On each crankshaft of a reducer, something hard has to stand between the spinning eccentric and the bearing next to it. Datum is the eccentric's end face and the shaft's axis.

The shaft is 30.02 mm there, with an undercut at the shoulder whose corner radius runs out to a diameter of 30.62 mm on the eccentric's end face. The eccentric is 38 mm in diameter, offset by 2.2 mm. A bearing cone clamps the part against it, and up to 2.5 mm of length is available. The part keeps a roller set in place endways and also guides the disc outside the rollers, whose 54 mm bore is concentric with the eccentric. It turns with the shaft inside a fixed 58 mm bore, in grease, at 600 rpm. Six per unit, 30,000 a year.

A plain flat ring does this job, so it is blanked from C45 strip, hardened to 55 HRC against wear by the disc and the roller set's cage, and ground on both faces.

The outside diameter decides whether it guides the disc. The disc's bore sits 2.2 mm off the shaft, so on one side its edge comes in to radius 24.8. At 56 mm across the washer reaches about 3 mm past that edge, and it still turns with at least 0.6 mm to spare inside the 58 mm bore.

The hole is 30.7 mm, loose on the shaft, because the clamped faces hold the washer and not its bore. It clears the undercut's corner radius by only 0.04 mm a side, yet the washer can sit 0.34 mm off centre as the cone is pressed on, and then its sharp edge rides up the radius and it does not lie flat. The ring as drawn must therefore change: both edges of the hole need a chamfer, cut before hardening, of which 0.4 mm is left after grinding. The radius reaches 0.3 mm out from the shaft, so the washer then lies flat wherever it sits. On the eccentric's low side a contact strip still remains, with the chamfer at least 0.2 mm wide. Thickness is 2 mm, held to 0.005 mm, since it adds directly to the bearing's position.

CAD program (CadQuery, mm):

```python
"""Crank washer."""

import cadquery as cq

WASHER_ID, WASHER_OD, WASHER_T = 30.7, 56, 2

result = (
    cq.Workplane("XY")
    .circle(WASHER_OD / 2)
    .circle(WASHER_ID / 2)
    .extrude(WASHER_T)
)
```
